- Body of a planetary gearbox; joins the gears to the machine. Datum z = 0: joint with the motor adapter.
- Machine: 120 mm square face, 110 H7 bore 30 mm deep, four M8 threads on a 130 mm circle at 45°. M8 x 25 bolts enter from the motor side. The output shaft's shoulder, z = 85, may stand 30 mm beyond the flange face.
- Steel ring gear: 108.1 +0.022/0, z = 19 to 49, 8 mm of knurl at its rear; 182 Nm. It needs a stop at z = 49.
- Front bearing: 72 x 17, z = 63 to 80; 6.1 kN radially, 1,890 N rearwards. Its outer ring must be sealed.
- Carrier: 85 mm, turning, z = 20.5 to 58.5; then a 43 mm shoulder.
- Adapter: 109.98 mm spigot with 2 mm O-ring on a 107 mm groove; four M6 screws on a 126 mm circle at 35°, reaching z = 9.5.
- −10 to 90 °C, splashes, mass matters. 400 a year, no casting patterns.

Mass and the lack of patterns lead to 6061 aluminium, sawn from 120 mm square bar, turned, milled and painted with the fits bare.

The flange face stands at z = 59, so the shaft's shoulder is 26 mm beyond it. A 24 mm pilot fits the machine's bore and houses the front bearing. That bearing rests on a 3 mm lip, in a seat 0.02 mm tight; a 75 mm groove in the seat squeezes a 2 mm O-ring by 25%.

Four round pockets, 30.5 mm high, let the bolts swing in and leave a 13 mm flange, so an M8 x 25 engages 12 mm, less its washer. They leave 3.5 mm of wall behind the ring gear. Their own wall is 7.5 mm from the bolt's axis, so the washer must be the small M8 one, 15 mm across; the usual 16 mm one fouls it.

The ring gear's 108 mm seat ends at a 90 mm bore, which is its stop and clears the carrier by 2.5 mm a side. The 110 mm mouth has a 2 mm lead-in for the O-ring. The M6 threads are 11.5 mm deep, and their drill stops 2.3 mm short of the pockets.

CAD program (build123d, mm):

```python
"""Housing."""

from build123d import *

FRONT_BEARING = FRONT_D, FRONT_OD, FRONT_W = 35, 72, 17  # 6207
SEAL_DEPTH = 1.5
SEAL_GROOVE_W = 2.65
SEAL_AT = 3.5
M6, M8, M10 = 6, 8, 10
CORE = {M6: 5, M8: 6.8, M10: 8.5}  # tap drills
N7 = 0.02
PILOT_H7 = -0.02
EDGE, LEAD_IN = 0.5, 1
RING_OD = 108
CORNERS, CORNER_ANGLE = 4, 45
HOUSING_W, HOUSING_CORNER_D, HOUSING_H = 120, 150, 59
PILOT_D, PILOT_H, BOLT_CIRCLE, BOLT_HOLE = 110, 24, 130, 9  # an M8x25 swings in from the pocket
HOUSING_TOP = HOUSING_H + PILOT_H
POCKET_R, POCKET_WALL_R, POCKET_AT, POCKET_H = 50, 57.5, 15.5, 30.5
FRONT_SEAT_DEPTH = 20
FRONT_SEAT_AT = HOUSING_TOP - FRONT_SEAT_DEPTH
FRONT_LIP_D, LIP_T, ROOM_D, RING_DEPTH, SPIGOT_D, MOUTH_DEPTH, SEAL_LEAD = 65, 3, 90, 49, 110, 18.5, 2
SCREW_CIRCLE = 126
SCREW_ANGLE = 35
SCREW_THREAD = 11.5
SCREW_DRILL = 13.2
STANDING = (Align.CENTER, Align.CENTER, Align.MIN)


def boss(d, start, end, mode=Mode.ADD):
    with Locations((0, 0, start)):
        Cylinder(d / 2, end - start, align=STANDING, mode=mode)


def bore(d, start, end):
    boss(d, start, end, Mode.SUBTRACT)


def cone(start_d, end_d, start, length, mode=Mode.SUBTRACT):
    with Locations((0, 0, start)):
        Cone(start_d / 2, end_d / 2, length, align=STANDING, mode=mode)


def seat_groove(seat_d, floor):
    """For the O-ring that seals a bearing's outer ring, and keeps it from creeping in warm aluminium."""
    bore(seat_d + 2 * SEAL_DEPTH, floor + SEAL_AT - SEAL_GROOVE_W / 2, floor + SEAL_AT + SEAL_GROOVE_W / 2)


def rims(part, *places):
    """The round edges at each (diameter, height)."""
    return [e for e in part.edges().filter_by(GeomType.CIRCLE) for d, z in places
            if abs(2 * e.radius - d) < 0.1 and abs(e.arc_center.Z - z) < 0.01]


with BuildPart() as housing:
    with BuildSketch():
        Rectangle(HOUSING_W, HOUSING_W)
        Circle(HOUSING_CORNER_D / 2, mode=Mode.INTERSECT)
    extrude(amount=HOUSING_H)
    boss(PILOT_D + PILOT_H7, HOUSING_H, HOUSING_TOP)
    with PolarLocations(POCKET_WALL_R + POCKET_R, CORNERS, CORNER_ANGLE):  # room for the flange bolts
        bore(2 * POCKET_R, POCKET_AT, POCKET_AT + POCKET_H)
    with PolarLocations(BOLT_CIRCLE / 2, CORNERS, CORNER_ANGLE):
        bore(BOLT_HOLE, POCKET_AT + POCKET_H, HOUSING_H)
    bore(SPIGOT_D, 0, MOUTH_DEPTH)
    cone(SPIGOT_D + 2 * LEAD_IN, SPIGOT_D, 0, SEAL_LEAD)  # lead-in for the O-ring
    bore(RING_OD, 0, RING_DEPTH)
    bore(ROOM_D, 0, FRONT_SEAT_AT - LIP_T)
    bore(FRONT_LIP_D, 0, HOUSING_TOP)
    bore(FRONT_OD - N7, FRONT_SEAT_AT, HOUSING_TOP)  # housing seat 6207
    seat_groove(FRONT_OD, FRONT_SEAT_AT)
    with PolarLocations(SCREW_CIRCLE / 2, CORNERS, SCREW_ANGLE):
        bore(M6, 0, SCREW_THREAD)
        bore(CORE[M6], 0, SCREW_DRILL)
    chamfer(rims(housing, (PILOT_D, HOUSING_TOP)), LEAD_IN)
    chamfer(rims(housing, (FRONT_OD, HOUSING_TOP), (RING_OD, MOUTH_DEPTH)), EDGE)

result = housing.part
```
